Link between a drill chuck and a Morse 4 socket, either in an adapter or directly in a machine spindle. Take the socket's mouth as datum.

Behind it: 31.267 mm at the mouth, taper 1:19.254, with a 12.2 mm wide slot from 94.5 to 133 mm. The standard asks for an 11.9 mm tang ending at 117.5 mm, and a drift strikes that end to eject the arbor.

In front: the chuck's socket opens 11.6 mm ahead of the datum at 20.60 mm and narrows by 0.05325 per mm over 30.96 mm. The chuck's collar, with a 24 mm bore, ends 5.3 mm ahead of the datum and must not touch while the taper draws home. The chuck is driven off by a punch, through a 10 mm hole, on the arbor's front end, or by flat wedges on a slot floor 11.6 mm ahead of the datum.

Drilling brings 25 N m and 3 kN of thrust. Both tapers must run true to each other. 3,000 a year.

Both tapers have to share one axis, so the arbor is turned from C45, hardened, and ground between the same two centres. The centre holes are 5.3 mm wide, which leaves the punch a ring of solid face to bear on.

The shoulder stands 4 mm ahead of the socket's mouth. That gives wedges something to push against and keeps 1.3 mm clear of the collar, so the chuck's taper can seat. Just in front of it a neck of 19.6 mm gives the grinding wheel room to run out. Drilling torque twists the neck with only 16 × 25,000 / (π × 19.6³) = 17 MPa.

The tang is 11.9 mm thick with an 8 mm radius at its root, and its end is domed for the drift. At 24.5 mm across it lies below the ground taper, so a bruised tang doesn't spoil the seat.

The part in build123d (millimetres):

```python
"""Arbor."""

from math import radians, sqrt, tan
from build123d import *

JT3_D, JT3_TAPER, JT3_LENGTH = 20.6, 0.05325, 30.96  # JT3 chuck taper
MT4_D, MT4_TAPER, MT4_LENGTH = 31.267, 1 / 19.254, 117.5  # Morse 4, DIN 228 B
WRING = 0.02  # a seated taper is this much tight in its socket
CHAMFER = 0.5
LEAD_IN = 1.2
BODY_LENGTH = 79.2
DRIVE_SLOT_DEPTH = 6.3
HSS_POINT = 118
SOCKET_MOUTH = BODY_LENGTH - DRIVE_SLOT_DEPTH
ADAPTER_Z = 84.5
ARBOR_PROUD = 4  # its shoulder fills the gap to the collar but for the room that the JT3 taper needs to draw home
ARBOR_TANG = (93, 24.5, 11.9, 8, 45)
NECK_D, NECK_LENGTH, NECK_R, NOSE_CHAMFER = 19.6, 3, 1, 1  # both ends of the arbor's JT3 taper
CENTRE_D, PILOT_D, PILOT_DEPTH = 5.3, 2.5, 4.5  # centre holes DIN 332 A 2.5 x 5.3
END_FLAT_D, TANG_STUB = 8, 0.5
JT3_GAUGE = SOCKET_MOUTH - ADAPTER_Z
ARBOR_FRONT = JT3_GAUGE - JT3_LENGTH


def jt3(depth, over=0.0):
    """Radius of the chuck taper at a depth below its gauge line."""
    return (JT3_D + over - JT3_TAPER * depth) / 2


def mt4(z, over=0.0):
    return (MT4_D + over - MT4_TAPER * z) / 2


def point(d, angle):
    """Length of a drill's point."""
    return d / 2 / tan(radians(angle / 2))


def tang_outline(tang, end):
    """From the tang's shoulder over its domed end."""
    shoulder, d, _, _, dome = tang
    sag = sqrt(dome**2 - (END_FLAT_D / 2) ** 2) - sqrt(dome**2 - (d / 2) ** 2)
    return [(d / 2, shoulder), (d / 2, end - sag), (END_FLAT_D / 2, end, -dome)]


def centre_hole(z, way):
    return [(CENTRE_D / 2, z), (PILOT_D / 2, z + way * point(CENTRE_D - PILOT_D, 60)), (PILOT_D / 2, z + way * PILOT_DEPTH),
            (0, z + way * (PILOT_DEPTH + point(PILOT_D, HSS_POINT)))]


def section(outline):
    """An outline as a face in a plane through z."""
    with BuildSketch(Plane.XZ) as sketch:
        with BuildLine():
            for a, b in zip(outline, outline[1:] + outline[:1]):
                if len(b) > 2:
                    RadiusArc(a[:2], b[:2], b[2])
                else:
                    Line(a[:2], b)
        make_face()
    return sketch.sketch


def turned(outline):
    """The solid that an outline sweeps about z."""
    with BuildPart() as part:
        revolve(section(outline), Axis.Z)
    return part.part


def tang_cheeks(tang):
    """What is milled away on both sides of a tang."""
    shoulder, d, thick, root, _ = tang
    with BuildPart() as cheeks:
        with BuildSketch(Plane.YZ):
            with Locations(*[(side * (thick / 2 + d), shoulder + TANG_STUB + d) for side in (1, -1)]):
                RectangleRounded(2 * d, 2 * d, root)
        extrude(amount=d, both=True)
    return cheeks.part


NECK_FRONT = -ARBOR_PROUD - NECK_LENGTH
ARBOR_NOSE = [(jt3(JT3_LENGTH, WRING) - NOSE_CHAMFER, ARBOR_FRONT), (jt3(JT3_LENGTH - NOSE_CHAMFER, WRING), ARBOR_FRONT + NOSE_CHAMFER),
              (jt3(JT3_GAUGE - NECK_FRONT + LEAD_IN, WRING), NECK_FRONT - LEAD_IN), (NECK_D / 2, NECK_FRONT),
              (NECK_D / 2, -ARBOR_PROUD - NECK_R), (NECK_D / 2 + NECK_R, -ARBOR_PROUD, NECK_R)]
ARBOR_SHANK = [(mt4(-ARBOR_PROUD, WRING) - CHAMFER, -ARBOR_PROUD), (mt4(CHAMFER - ARBOR_PROUD, WRING), CHAMFER - ARBOR_PROUD),
               (mt4(ARBOR_TANG[0] - CHAMFER, WRING), ARBOR_TANG[0] - CHAMFER), (mt4(ARBOR_TANG[0], WRING) - CHAMFER, ARBOR_TANG[0])]

with BuildPart() as arbor:
    add(turned(centre_hole(ARBOR_FRONT, 1)[::-1] + ARBOR_NOSE + ARBOR_SHANK + tang_outline(ARBOR_TANG, MT4_LENGTH) + centre_hole(MT4_LENGTH, -1)))
    add(tang_cheeks(ARBOR_TANG), mode=Mode.SUBTRACT)

result = arbor.part
```
